A motor and gear train drive the wheel in a toy robot's left leg, and this is the outer half of their greased housing; 100,000 a year. In mm from the wheel's axis (back, up) and outward from the split with the inner half, three 2 mm shafts reach out to 8, at 9.1/4.2, 16.8/9.7 and 12.5/18.1. Gears of 15.8, 14.8, 14.8 and 16.4 across turn at the wheel and these shafts in that order, and the last one's back, at 4.15, must be held to 0.1 for its mesh. The upright motor, 20 × 15 × 25, is centred on the split at 12.5 back with its face 31.1 up, and has end bosses of 6 and 10; two tags, 1.6 wide, stand on its top end, 6.8 before and behind its axis. The wheel's 7 mm hub enters from outside, its shoulder at 9.4, with 72 N across it; leg posts end at 2.4, at −2.2/50 and 0.7/25.2.

The housing is also the bearing for the three shafts and the wheel's hub, so I mould it in PA6, which is tough and runs well with grease on steel and acetal.

- **Shape:** the wall follows the gears and motor, 1.4 mm thick at the sides and 1.6 mm at the floor. It ends at 9.2 mm, 0.2 mm short of the wheel's shoulder.
- **Mesh:** the last gear's seat stands at 4.25 mm, which gives the 0.1 mm of play directly, with no shim.
- **Shafts:** blind holes of 2.17 mm in short pillars, with lead-ins for hand assembly.
- **Wheel:** the hub runs in a 7.15 mm hole. The load is 72 N / (7 × 1.6 mm) = 6.4 MPa.
- **Motor:** half seats centre its two bosses, and the end walls of its room set its height.
- **Closing:** two 2.4 mm pegs, 4 mm long, line up the other half before the shafts reach their holes. Two screws hold it.
- **Leg:** ears 2.4 mm thick fill the space to the posts.

All hollows face the split, so one core forms them.

The part in build123d (millimetres):

```python
"""Left gear case, in the robot's frame: x runs outward, y back and z up from the floor. The wheel's axis meets the split at (25, -12, 12)."""

import functools
import math
from build123d import *

THIN_WALL = 1.4
DRAFT = 1.0
BOSS_DRAFT = 0.6
GAP = 0.1
PILOT_D = 1.8
CLEAR_D = 2.5
BOSS_D = 4.6
LEAD_IN = 0.5
MODULE = 0.5
PINION_TEETH = 10
GEAR_TEETH = 28
OUTPUT_TEETH = 30
SHAFT_LENGTH = 16
SHAFT_HOLE = 2.15
CASE_X = 25  # the gear case's split, and the motor's axis
CASE_ROOM, CASE_HALF = 7.6, 9.2
WHEEL_D = 24
WHEEL = (-12, WHEEL_D / 2)
HUB_D = 7
TRAIN_ANGLES = (25, 35, 117)  # from wheel to third gear, to second gear, to crown gear
MOTOR_REACH = 13  # from the crown gear's axis to the motor's face
MOTOR_LENGTH = 25
MOTOR_D = 20
CASE_SCREWS = [(12, 37.6), (-12.8, 25.2)]
CASE_MOUNTS = [(-14.2, 62), (-11.3, 37.2)]
CASE_PEGS, CASE_PEG = [(-20.3, 20.3), (16.3, 19.3)], (2.4, 4)  # across, long: they enter the lid before the shafts do
EAR_T = 2.4


def across(axis, at):
    """The sketch plane square to an axis, at that coordinate."""
    return {"x": Plane.YZ.offset(at), "y": Plane.XZ.offset(-at), "z": Plane.XY.offset(at)}[axis]


def point(axis, at, spot):
    return across(axis, at).from_local_coords(tuple(spot[:2]))


def rect(a0, a1, b0, b1, radius=0):
    return [(a0, b0, radius), (a1, b0, radius), (a1, b1, radius), (a0, b1, radius)]


def polar(start, length, angle):
    return start[0] + length * math.cos(math.radians(angle)), start[1] + length * math.sin(math.radians(angle))


def strip(start, end, width):
    """The outline of a straight web between two spots."""
    angle = math.degrees(math.atan2(end[1] - start[1], end[0] - start[0]))
    return [polar(spot, width / 2, angle + turn) for spot, turn in ((start, -90), (end, -90), (end, 90), (start, 90))]


def rise(length, angle=DRAFT):
    return abs(length) * math.tan(math.radians(angle))


def corners(outline):
    """Each corner with its radius and the directions that arrive and leave."""
    spots = [Vector(p[0], p[1]) for p in outline]
    for k, p in enumerate(outline):
        yield spots[k], p[2] if len(p) > 2 else 0, (spots[k] - spots[k - 1]).normalized(), (spots[(k + 1) % len(spots)] - spots[k]).normalized()


def inset(outline, by):
    """The outline moved inward."""
    moved = []
    for spot, radius, arrives, leaves in corners(outline):
        new = spot + Vector(0, 0, by).cross(arrives + leaves) / (1 + arrives.dot(leaves))
        moved.append((new.X, new.Y, radius and max(radius - by * math.copysign(1, arrives.cross(leaves).Z), 0.5)))
    return moved


def profile(axis, at, outline):
    """The outline as a face of lines and arcs."""
    bends = []
    for spot, radius, arrives, leaves in corners(outline):
        half = math.acos(min(arrives.dot(leaves), 1)) / 2
        run = radius * math.tan(half)
        bends.append((spot - arrives * run, spot + leaves * run, arrives))
    edges = []
    for (start, end, arrives), following in zip(bends, bends[1:] + bends[:1]):
        if (end - start).length > 1e-6:
            edges.append(Edge.make_tangent_arc(start, arrives, end))
        edges.append(Edge.make_line(end, following[0]))
    return across(axis, at) * Face(Wire(edges))


def slab(axis, start, end, outline, lean=0):
    """An outline extruded along an axis; its sides lean in from the start by the draft angle."""
    way = point(axis, end, (0, 0)) - point(axis, start, (0, 0))
    with BuildPart() as part:
        extrude(profile(axis, start, outline), amount=way.length, dir=way.normalized())
        if lean:
            sides = [f for f in part.faces() if abs(f.normal_at().dot(way.normalized())) < 0.5]
            draft(sides, Plane(point(axis, start, (0, 0)), z_dir=way), lean)
    return part.part.solid()


def rod(axis, start, end, spot, d, lean=0):
    """A boss, peg or hole along an axis, d across at its start."""
    way = point(axis, end, spot) - point(axis, start, spot)
    base = Plane(point(axis, start, spot), z_dir=way)
    return Solid.make_cone(d / 2, d / 2 - rise(way.length, lean), way.length, base) if lean else Solid.make_cylinder(d / 2, way.length, base)


def post(axis, tip, root, spot, d):
    """A drafted boss, d across at its tip."""
    return rod(axis, tip, root, spot, d, -BOSS_DRAFT)


def lead_in(axis, mouth, inside, spot, d, size=LEAD_IN):
    """The chamfer at the mouth of a bore."""
    return rod(axis, mouth, mouth + math.copysign(size + GAP, inside - mouth), spot, d + 2 * size, 45)


def pilot(axis, mouth, floor, spot, d=PILOT_D):
    """The pilot hole of a tapping screw, with its lead-in."""
    way = math.copysign(1, floor - mouth)
    return rod(axis, mouth, floor, spot, d, BOSS_DRAFT) + rod(axis, mouth, mouth + way * 0.3, spot, d + 0.6, 45)


def peg(axis, root, tip, spot, d, lean=0):
    """A peg or stud, d across at its root, with a chamfered tip."""
    neck = tip - math.copysign(0.4, tip - root)
    return rod(axis, root, neck, spot, d, lean) + rod(axis, neck, tip, spot, d - 2 * rise(neck - root, lean), 45)


THIRD = polar(WHEEL, MODULE * (OUTPUT_TEETH + PINION_TEETH) / 2, TRAIN_ANGLES[0])
SECOND = polar(THIRD, MODULE * (GEAR_TEETH + PINION_TEETH) / 2, TRAIN_ANGLES[1])
CROWN = polar(SECOND, MODULE * (GEAR_TEETH + PINION_TEETH) / 2, TRAIN_ANGLES[2])
MOTOR_Z = CROWN[1] + MOTOR_REACH
CROWN_ROOT = -2.75
CROWN_BACK = CROWN_ROOT - THIN_WALL
CASE_SEAT, LID_SEAT = GAP - CROWN_BACK, 5.6  # from the split to the faces of the shafts' seats


def case_body(way, wall):
    """The room for gears and motor in the outer (1) or inner (-1) half; with a wall, the case round it."""
    y, end = CROWN[0], CASE_X + way * (CASE_HALF if wall else CASE_ROOM)
    with BuildPart() as part:
        add([rod("x", CASE_X, end, centre, 2 * (radius + wall), BOSS_DRAFT) for centre, radius in ((WHEEL, 8.3), (THIRD, 7.9), (SECOND, 7.9), (CROWN, 8.7))])
        add(slab("x", CASE_X, end, rect(y - 4.5 - wall, y + 4.5 + wall, CROWN[1], MOTOR_Z - 1.6 + wall), BOSS_DRAFT))
        add(slab("x", CASE_X, end, inset(rect(y - MOTOR_D / 2, y + MOTOR_D / 2, MOTOR_Z, MOTOR_Z + MOTOR_LENGTH, 0.3), -GAP - wall), BOSS_DRAFT))
    return part.part


def case_notches():
    """Half seats for the motor's two bosses, and a slot for its tags."""
    end = MOTOR_Z + MOTOR_LENGTH
    return [rod("z", MOTOR_Z - 2.5, MOTOR_Z + 1, (CASE_X, CROWN[0]), 6.05), rod("z", end - 1, end + 3, (CASE_X, CROWN[0]), 10.1),
            slab("z", end - 1, end + 3, rect(CASE_X - 1.5, CASE_X + 1.5, CROWN[0] - 8.5, CROWN[0] + 8.5))]


def case_half(way, ears):
    """Half a gear case with ears for its screws, seats for three shafts and the bearing of the wheel's axle."""
    floor, seat = CASE_X + way * CASE_ROOM, CASE_X + (CASE_SEAT if way > 0 else -LID_SEAT)
    with BuildPart() as part:
        add(case_body(way, THIN_WALL))
        with BuildSketch(across("x", CASE_X)):
            for spot in ears:
                add(profile("z", 0, strip(spot, (CROWN[0], spot[1]) if spot[1] > CROWN[1] else THIRD, 5.4)))
                with Locations(spot):
                    Circle(2.8)
        extrude(amount=way * EAR_T)
        add([case_body(way, 0), *case_notches()], mode=Mode.SUBTRACT)
        add([rod("x", floor, seat, centre, 4.5, DRAFT) for centre in (THIRD, SECOND, CROWN)])
        for centre, end_play in ((THIRD, GAP), (SECOND, GAP), (CROWN, 3 * GAP)):
            add([rod("x", seat, CASE_X + way * (SHAFT_LENGTH / 2 + end_play), centre, SHAFT_HOLE + 0.02, BOSS_DRAFT), lead_in("x", seat, floor, centre, SHAFT_HOLE, 0.3 if way > 0 else LEAD_IN)], mode=Mode.SUBTRACT)
        add([rod("x", floor - way, floor + way * 3, WHEEL, HUB_D + 1.5 * GAP), *(rod("x", CASE_X, CASE_X + way * EAR_T, spot, CLEAR_D) for spot in CASE_MOUNTS)], mode=Mode.SUBTRACT)
    return part.part


@functools.cache
def make_left_gear_case():
    with BuildPart() as part:
        add(case_half(1, CASE_SCREWS + CASE_MOUNTS + CASE_PEGS))
        add([peg("x", CASE_X, CASE_X - CASE_PEG[1], spot, CASE_PEG[0], BOSS_DRAFT) for spot in CASE_PEGS])
        add([post("x", CASE_X + CASE_HALF, CASE_X + 1, spot, BOSS_D - 0.2) for spot in CASE_SCREWS])
        add([pilot("x", CASE_X, CASE_X + CASE_HALF - 1, spot) for spot in CASE_SCREWS], mode=Mode.SUBTRACT)
    return part.part


result = make_left_gear_case()
```
